- Function: the fixed nut in which a vacuum valve's spindle screws up and down. Datum: the plane where it clamps the guide sleeve's rim, up positive.
- Spindle: 17-4PH stainless, right-hand Tr14 x 2, 14 mm outside.
- Sleeve: 32 mm bore, to be centred with the nut.
- Plate below: four M4 tapped holes on a 49 mm circle. Screw heads are 7 mm across and 4 mm high.
- Bonnet above: a 60 mm pocket with its roof at +11 mm, then a 22 mm hole, blocked at +13 mm.
- Valve stem: comes up inside the sleeve and must stop against the nut at -2 mm.
- Loads: 930 N upwards in normal closing, 5 kN when overtightened; 2.7 kN from the stem at the open stop.
- Air displaced in the sleeve must get out. Greased, 150 °C at bake-out.

Thread length is what this nut needs, and the pocket is low. So a neck 21 mm across rises through the bonnet's hole to +12.5 mm, while the flange stays 6.5 mm thick. The screw heads then end at +10.5 mm, 0.5 mm under the roof.

Below the flange a 31.94 mm spigot, 2 mm long, centres the nut in the sleeve, and its end face is the stem's stop. That makes 14.5 mm of nut. Less a 1.4 mm lead-in at each end, 11.7 mm or 5.85 turns carry fully. With 1 mm of thread overlap the pressure is 930 / (π × 13 × 1 × 5.85) = 4 MPa, and 21 MPa at 5 kN.

Tin bronze CuSn12 suits slow sliding on hardened stainless steel. The nut is turned, the thread cut, and four 4.5 mm screw holes drilled. The flange is 59 mm across, to reach beyond the screw heads. A 2.5 mm hole beside the neck lets the air out.

The part in build123d (millimetres):

```python
"""Drive nut. Its z = 0 is the spigot's end face, 2 mm below the brief's datum."""

from math import radians, tan
from build123d import *

EDGE = 0.5
RUN = 0.06  # play of running fits
CLAMP_GAP = 0.5  # under a screwed flange, so that it bears only on what it clamps
TOP_FLANGE_Z = 148
SEAT_Z = 47.5
TOP_FLANGE_T = 14.5
BONNET_Z = TOP_FLANGE_Z + TOP_FLANGE_T + CLAMP_GAP
BONNET_SPIGOT = 2
STROKE = 42
LIP_T = 0.5
LIP_GAP = 1.5
POPPET_T = 6.5
POPPET_H = POPPET_T + LIP_GAP + LIP_T
PLATE_TOP = BONNET_Z - BONNET_SPIGOT
STEM_Z = SEAT_Z + POPPET_H
SLEEVE_BORE = 32
SLEEVE_GAP = 1
SLEEVE_Z = STEM_Z + STROKE + SLEEVE_GAP
SLEEVE_L = PLATE_TOP + CLAMP_GAP - SLEEVE_Z
NUT_L, NUT_SPIGOT, NUT_NECK_D, NUT_FLANGE_D, NUT_FLANGE_T = 14.5, 2, 21, 59, 6.5
NUT_Z = SLEEVE_Z + SLEEVE_L - NUT_SPIGOT
NUT_SCREWS = 4
NUT_CIRCLE = 49
NUT_HOLE_D = 4.5
BREATHER_D = 2.5
NUT_BREATHER_R = 13
STEM_L = NUT_Z - STROKE - STEM_Z
BEARING_H = 9
CLIP_T = 1.2
CLIP_LAND = 2
WASHER_T, END_PLAY = 3, 0.25
HEAD_T = 4
SOCKET_FLOOR = STEM_L - CLIP_LAND - CLIP_T - WASHER_T - END_PLAY - HEAD_T - BEARING_H
BEARING_Z = STEM_Z + SOCKET_FLOOR
SPINDLE_Z = BEARING_Z + BEARING_H
LEAD = 2
THREAD_ANGLE = 30
THREAD_ROOT_W = 0.7
THREAD_ROOT_D, NUT_BORE, NUT_ROOT_D = 11.5, 12, 14.5
JOURNAL_L = 3.5
RUN_OUT = 5
LEAD_IN = 1.4
THREAD_START = HEAD_T + JOURNAL_L + RUN_OUT
NUT_THREAD_START = (SPINDLE_Z + THREAD_START + LEAD / 2 - NUT_Z) % LEAD - LEAD  # in mesh with the spindle


def section(*corners):
    """Half section in the XZ plane through (r, z), or (r, z, fillet or chamfer, size) where the corner is broken."""
    with BuildSketch(Plane.XZ) as half:
        Polygon(*[corner[:2] for corner in corners], align=None)
        for r, z, finish, size in (corner for corner in corners if len(corner) == 4):
            finish(half.vertices().sort_by_distance((r, z))[0], size)
    return half.sketch


def thread_groove(root_d, crest_d, start, end):
    """The turns of a right-hand trapezoidal groove that crosses +X at start."""
    flank = abs(crest_d - root_d) / 2 * tan(radians(THREAD_ANGLE / 2))
    half = THREAD_ROOT_W / 2
    with BuildPart() as turn:
        with BuildLine():
            Helix(LEAD, LEAD, root_d / 2)
        sweep(section((root_d / 2, -half), (crest_d / 2, -half - flank), (crest_d / 2, half + flank), (root_d / 2, half)), is_frenet=True)
    return [Pos(0, 0, start + k * LEAD) * turn.part for k in range(-1, int((end - start) / LEAD) + 2)]


spigot, shoulder = (SLEEVE_BORE - RUN) / 2, NUT_SPIGOT + NUT_FLANGE_T
with BuildPart() as nut:
    revolve(section((NUT_BORE / 2, 0, chamfer, LEAD_IN), (spigot, 0, chamfer, EDGE), (spigot, NUT_SPIGOT), (NUT_FLANGE_D / 2, NUT_SPIGOT), (NUT_FLANGE_D / 2, shoulder),
                    (NUT_NECK_D / 2, shoulder), (NUT_NECK_D / 2, NUT_L, chamfer, EDGE), (NUT_BORE / 2, NUT_L, chamfer, LEAD_IN)))
    with PolarLocations(NUT_CIRCLE / 2, NUT_SCREWS):
        Hole(NUT_HOLE_D / 2)
    with Locations((0, NUT_BREATHER_R)):
        Hole(BREATHER_D / 2)
    for turn in thread_groove(NUT_ROOT_D, THREAD_ROOT_D, NUT_THREAD_START, NUT_L):
        add(turn, mode=Mode.SUBTRACT)

result = nut.part
```
